When a tray's latch lets go, this spring has to throw the handle out by 18°, where its claws meet the bay's lip and a hand takes over. All sizes are from the handle's pivot axis.

The pivot is a 2.8 mm pin. The lugs that carry it leave 19 mm between them. A fixed wall lies 6.8 mm behind the axis, and the inside of the shut handle's face 4.2 mm in front of it; both run off to the same side, and the spring may push on either. The handle opens 50° and its tip is 76.5 mm out.

Shut, it needs about 1 N at the tip, since friction can take 0.6 N. It must still push when the handle is fully open. The spring stays wound for months at 5 to 35 °C and cannot be oiled. We need 100,000 a year.

About 1 N at 76.5 mm means some 80 N·mm, in a space only 19 mm long. A torsion spring round the pin fits.

I use 1.0 mm wire of 301 stainless, which needs no coating or oil. The mean diameter is 4.4, so the 3.4 bore clears the 2.8 pin even when wound up. With 11.4 turns and the legs' share, the rate is 190,000 × 1⁴ / (64 × 4.4 × 11.75) = 57 N·mm per radian.

The legs are formed 80° further apart than they sit in the shut handle. That gives 80 N·mm shut, or 1.05 N at the tip, and leaves 30° of preload when open. At 18° the tip still gets 0.8 N, more than friction takes. Fully open it gets 0.4 N, which pushes but may not move the handle by itself. The wire's bending stress is about 815 MPa, within the range of hard spring wire.

The 1.45 pitch keeps the turns from rubbing, and the coil is about 17.5 long. The legs, 8.9 and 6.5 long, slant out to the wall and the handle's face. A wire former makes it in one go.

The model, in FreeCAD:

```python
"""Lever spring, drawn wound as it sits in the shut handle, its legs 44° apart. Form it with them 124° apart."""

import FreeCAD as App
import Part
from FreeCAD import Vector
from math import cos, radians, sin

FRONT = -19.5
LEVER_T = 0.8
PIVOT = (-46.9, -14.2)
PANEL_DEPTH = 0.3
WIRE = 1
COIL_R = 2.2
COIL_PITCH = 1.45
COILS = 11
LEG_ANGLES = (30, 14)
DECK = -7.4
COIL_TURN = 360 * COILS + 180 - sum(LEG_ANGLES)
COIL_H = COIL_PITCH * COIL_TURN / 360
LEGS = [(reach - (COIL_R + WIRE / 2) * cos(radians(a))) / sin(radians(a)) for reach, a in zip((DECK - PIVOT[1], PIVOT[1] - FRONT - LEVER_T - PANEL_DEPTH), LEG_ANGLES)]


def spring_path():
    """The lever spring's wire: a leg on the fixed wall, the coil, a leg on the handle."""
    coil = Part.makeHelix(COIL_PITCH, COIL_H, COIL_R)
    coil.Placement = App.Placement(Vector(0, 0, -COIL_H / 2), App.Rotation(Vector(0, 0, 1), 90 + LEG_ANGLES[0]))
    legs = [Vector(leg * cos(radians(a)), leg * sin(radians(a)), 0) for leg, a in zip(LEGS, (LEG_ANGLES[0], -LEG_ANGLES[1]))]
    return legs[0], coil, legs[1]


start, coil, end = spring_path()
edge = coil.Edges[0]
section = Part.Circle(edge.valueAt(edge.FirstParameter), edge.tangentAt(edge.FirstParameter), WIRE / 2)
turns = Part.Wire(coil.Edges).makePipeShell([Part.Wire(section.toShape())], True, True)

caps = [face for face in turns.Faces if isinstance(face.Surface, Part.Plane)]
caps.sort(key=lambda face: face.CenterOfMass.z)

spring = turns
for face, leg in ((caps[0], start), (caps[-1], end)):
    spring = spring.fuse(face.extrude(leg))

result = spring
Part.show(result)
```
